- Carrier of a single-pole fuse base: joins two insulator blocks and fixes them to an earthed panel, to which it must also conduct.
- Datum: centre of the base, x lengthwise, y across.
- Panel: two M8 to M10 screws at (12.5, 15) and (-12.5, -15), openings 10.5 mm wide. Their lengthwise spacing may be 5 mm out.
- Blocks: centred at x = ±57.5 on a flat top. Each is held by two M5 screws from below at y = ±14; heads 3.7 mm high on 1.2 mm washers, clear of the panel.
- Each block has two 5.9 mm spigots, at (+8.5, +16.5) and (-8.5, -16.5) from its centre, reaching 2.2 mm below the top face.
- Phase barriers: four 3.2 mm holes at 58 x 34 mm.
- Cable loads at x = ±87.5, 30 mm above the top: 430 N outward, 150 N up or down.
- Room: 155 x 56 mm; at most 200 g.
- 20,000 a year, indoors.

The screw heads set the height. Head and washer take 4.9 mm, so under a 2.5 mm top I need at least 7.4 mm; 8 mm leaves 0.6 mm above the panel. A solid bar that thick would weigh 462 g, so I bend a channel from DC01 sheet, 147 x 50 mm, at about 155 g.

The flanges earn their place. A 150 N lift acts 75 mm outside the nearest fixing, 11.3 N m. Through the slot the section modulus is about 78 mm³, which gives some 145 MPa. A flat strip has 41 mm³; it would see about 270 MPa and bend for good.

Each fixing gets a slot 26.5 x 10.5 mm, so the screws may stand 0 to 32 mm apart lengthwise. Spigot holes are 6 mm, close enough to key the blocks; screw holes are 5.5 mm.

A progressive die suits the volume. The slots end 1 mm from the bends and would distort, so they and the spigot holes are pierced after bending. Zinc plating protects the steel and still conducts to the panel.

CAD program (OpenSCAD, mm):

```openscad
// Channel.

$fn = 96;

FIXING_ACROSS = 30;
CHANNEL_L = 147;
CHANNEL_W = 50;
CHANNEL_H = 8;
CHANNEL_T = 2.5;
CHANNEL_BEND_R = 1.25;
// the slots take the NH1 fixings at 25 x 30
SLOT_L = 26.5;
SLOT_W = 10.5;
SLOT_X = 8;
SLOTS = [for (s = [-1, 1]) [s * SLOT_X, s * FIXING_ACROSS / 2]];
BARRIER_HOLE_D = 3.2;
BARRIER_HOLE_PITCH = [58, 34];
BLOCK_X = 57.5;
INSERT_PITCH = 28;
BLOCK_SCREW_HOLE_D = 5.5;
INSERTS = [for (s = [-1, 1]) [0, s * INSERT_PITCH / 2]];
SPIGOT_D = 6;
SPIGOT_X = 8.5;
SPIGOT_Y = 16.5;
SPIGOTS = [for (s = [-1, 1]) [s * SPIGOT_X, s * SPIGOT_Y]];
BLOCK_SCREWS = [for (s = [-1, 1], p = INSERTS) [s * BLOCK_X + p[0], p[1]]];
SPIGOT_HOLES = [for (s = [-1, 1], p = SPIGOTS) [s * BLOCK_X + p[0], p[1]]];
eps = 0.01;

// Rectangle standing on y = 0, with its top corners rounded
module round_top(w, h, r) {
    hull() {
        translate([-w / 2, 0]) square([w, h - r]);
        for (s = [-1, 1])
            translate([s * (w / 2 - r), h - r]) circle(r);
    }
}

module section() {
    difference() {
        round_top(CHANNEL_W, CHANNEL_H, CHANNEL_BEND_R + CHANNEL_T);
        translate([0, -eps])
            round_top(CHANNEL_W - 2 * CHANNEL_T, CHANNEL_H - CHANNEL_T + eps, CHANNEL_BEND_R);
    }
}

module slot(l, w) {
    hull()
        for (s = [-1, 1])
            translate([s * (l - w) / 2, 0]) circle(d = w);
}

module holes() {
    for (p = SLOTS)
        translate(p) slot(SLOT_L, SLOT_W);
    for (x = [-1, 1], y = [-1, 1])
        translate([x * BARRIER_HOLE_PITCH[0] / 2, y * BARRIER_HOLE_PITCH[1] / 2])
            circle(d = BARRIER_HOLE_D);
    for (p = BLOCK_SCREWS)
        translate(p) circle(d = BLOCK_SCREW_HOLE_D);
    for (p = SPIGOT_HOLES)
        translate(p) circle(d = SPIGOT_D);
}

module channel() {
    difference() {
        rotate([90, 0, 90])
            linear_extrude(CHANNEL_L, center = true) section();
        translate([0, 0, -eps])
            linear_extrude(CHANNEL_H + 2 * eps) holes();
    }
}

channel();
```
